- Pivot on the driven side of a panning camera block. It also carries the pan gear, which must slip at 0.28 N m.
- Datum: the block's side face, distances outward. It can only be put in from outside, once the block hangs in its fork.
- Block: 7 mm bore through a 6 mm wall, with an O-ring 6.8 × 1 at 1.5 mm inside and an M2 set screw at 3.8 mm inside, whose tip ends 3.1 mm from the axis.
- Fork: O-ring 7.8 × 1 at 2 mm, then a ball bearing of 8 mm bore from 3 to 5.5 mm. End play 0.15 mm on this side.
- Gear: 6 mm bore, friction face at 6.7 mm, 1 mm thick there, recessed underneath to 14.6 mm across.
- On the gear, a disc spring of 6.2 mm bore gives 150 N at 0.55 mm height, held by a 9 mm washer and an M3 screw.
- Knocks up to 103 N on the block; water outside the seals. 300 a year.

As it goes in from outside, every diameter steps down from the flange inward. A 6.97 mm stub, 5.9 mm long, enters the block and ends just inside its wall. A shoulder stops on the block's face, and a 7.98 mm journal passes the O-ring and the bearing. Nothing is pressed, so no assembly force goes through the small balls. A tapered lead opens the block's O-ring, which is only about 6.55 mm wide inside in its 8.55 mm groove. It then drops onto the flat for the set screw, and a square step at the flat's end, 0.385 mm high, could cut it as it climbs out. So the flat ends in a slope from 3.1 to 2.3 mm inside the block's face, with its edges polished round to 0.2 mm; that clears both the screw's tip and the O-ring's seat. The fork's O-ring, squeezed into its 9.55 mm pocket, is only about 7.55 mm wide inside, and the edge of a lead that started at 7.7 mm could nick it. So the journal's lead starts at 7.4 mm and runs 0.8 mm along the journal; that leaves a shoulder 0.2 mm wide on the block.

The set screw bears on a milled flat 3.1 mm from the axis. 0.28 N m against the edge of its 1 mm tip, 0.5 mm off centre, is 560 N, or 270 N/mm² in the screw, which an M2 thread holds.

Outside the bearing a step at 5.65 mm leaves the 0.15 mm of play. The flange above it is 14 mm across, fits the gear's recess, and is the clutch's friction face. A 5.96 mm spigot centres gear and spring. It ends at 8.25 mm, so the washer stops on it and the spring's height is set by the metal, not by how hard the screw is tightened.

It is turned in 316, as the journal meets sewage.

CAD program (FreeCAD, mm):

```python
"""Drive trunnion. Z points outward along its axis, from the middle of the block; the block's side face is at Z = 14."""

import FreeCAD as App
import Part
from FreeCAD import Vector

PITCH = {1.6: 0.35, 2: 0.4, 2.5: 0.45, 3: 0.5, 4: 0.7, 5: 0.8, 6: 1.0}  # ISO 261 coarse threads
LENS_HALF_H = 14
ARM_TOP = 19.5
PAN_FLOAT = 0.3
TRUNNION_SCREW_Y = 10.2
TRUNNION_FLAT = 3.1
TRUNNION_HEAD = ARM_TOP + PAN_FLOAT / 2
TRUNNION = [(3.1, 8.1), (3.485, 8.7), (3.485, LENS_HALF_H), (3.7, LENS_HALF_H), (3.99, LENS_HALF_H + 0.8), (3.99, TRUNNION_HEAD), (4.55, TRUNNION_HEAD), (4.55, ARM_TOP + 0.4)]  # both leads start narrower than their O-rings
PAN_FLANGE = ARM_TOP + 1.2
PAN_CLUTCH_TOP = ARM_TOP + 2.75
DRIVE_TRUNNION = [(0, 8.1), *TRUNNION, (7, ARM_TOP + 0.4), (7, PAN_FLANGE), (2.98, PAN_FLANGE), (2.98, PAN_CLUTCH_TOP), (0, PAN_CLUTCH_TOP)]
Z = Vector(0, 0, 1)


def outline(corners, y=0):
    """A polygon, drawn in X and Z."""
    points = [Vector(x, y, z) for x, z in corners]
    return Part.Face(Part.makePolygon(points + points[:1]))


def turn(half_section):
    return outline(half_section).revolve(Vector(0, 0, 0), Z, 360)


def holes(piece, mouths, way, *steps):
    """Stepped holes; a step is (diameter, depth from the mouth)."""
    for d, depth in steps:
        for p in mouths:
            piece = piece.cut(Part.makeCylinder(d / 2, depth, Vector(*p), way))
    return piece


def tapped(piece, mouths, way, m, reach):
    """Blind threads for screws that go `reach` deep."""
    return holes(piece, mouths, way, (m, reach + 1.6 * PITCH[m]), (m - PITCH[m], reach + 3.2 * PITCH[m]))


def trunnion_flat(piece):
    """Ends in a slope that lifts the block's O-ring; its edges are polished round to 0.2 mm."""
    foot, rise = TRUNNION_SCREW_Y + 0.7, TRUNNION[1][0] - TRUNNION_FLAT
    # The slope leaves the stub after 0.8 mm; the cut goes on as far again, clear of the metal.
    section = outline([(-5, 7), (-TRUNNION_FLAT, 7), (-TRUNNION_FLAT, foot), (-TRUNNION_FLAT - 2 * rise, foot + 1.6), (-5, foot + 1.6)], y=-5)
    return piece.cut(section.extrude(Vector(0, 10, 0)))


piece = turn(DRIVE_TRUNNION)
piece = trunnion_flat(piece)
piece = tapped(piece, [(0, 0, PAN_CLUTCH_TOP)], Vector(0, 0, -1), 3, 4.2)

result = piece
Part.show(result)
```
